This piece stiffens the middle of a shaking toy robot and gives a child's hand somewhere to press, with up to 50 N. Two identical ones lie on top of each other on the robot's main plate, so we need 2,000 a year.

Take the robot's centre as datum, with x to the right and y to the rear. The main plate has a window of 42 × 17 mm with 3 mm corners, centred at y = 15.5, which must stay open. A post 14 mm wide and 3 mm thick comes up through everything at y = 31.5. Behind it a key lies on the upper piece, from y = 33 to 37 and 12 mm wide.

Stay behind the motor's support, whose rear face is at y = -8.5. Leads come up through the main plate to the left of x = -30.5 and must not be covered. The robot is used indoors.

A flat frame round a window suits laser-cut 3 mm MDF, the same sheet for both layers. Stacked and glued, they add 6 mm of depth where the window weakens the main plate.

The outline is 56 × 42 mm with 7 mm corners, centred at y = 18. Its front edge is at y = -3, which is 5.5 mm behind the motor's support. Its left edge at x = -28 leaves the leads free. The rear edge at y = 39 runs 2 mm past the key, so the key's head rests fully on board.

The window leaves 7 mm of frame at each side and 10 mm in front. The post gets a slot of 14.2 × 3.2 mm, with 0.2 mm of play for glue, and nearly 6 mm of board before and behind it. Both openings match the plate below, so the post lines up the stack.

The part in CadQuery (millimetres):

```python
"""Deck."""

import cadquery as cq

BOARD = 3  # set to each batch as measured
PLAY = 0.2  # in every slot and eye; glue fills it
SLOT = BOARD + PLAY
DECK_W = 56
DECK_L = 42
DECK_R = 7
DECK_Y = 18
WINDOW_W, WINDOW_L, WINDOW_R, WINDOW_Y = 42, 17, 3, 15.5
POST_W = 14
POST_Y = 31.5


def deck_cutouts():
    """The window and the slot for the tie post: the same in every layer."""
    window = (
        cq.Workplane("XY")
        .center(0, WINDOW_Y)
        .rect(WINDOW_W, WINDOW_L)
        .extrude(BOARD)
        .edges("|Z")
        .fillet(WINDOW_R)
    )
    slot = cq.Workplane("XY").center(0, POST_Y).rect(POST_W + PLAY, SLOT).extrude(BOARD)
    return window.add(slot).combine()


cutouts = deck_cutouts()
layer = (
    cq.Workplane("XY")
    .center(0, DECK_Y)
    .rect(DECK_W, DECK_L)
    .extrude(BOARD)
    .edges("|Z")
    .fillet(DECK_R)
    .cut(cutouts)
)

result = layer
```
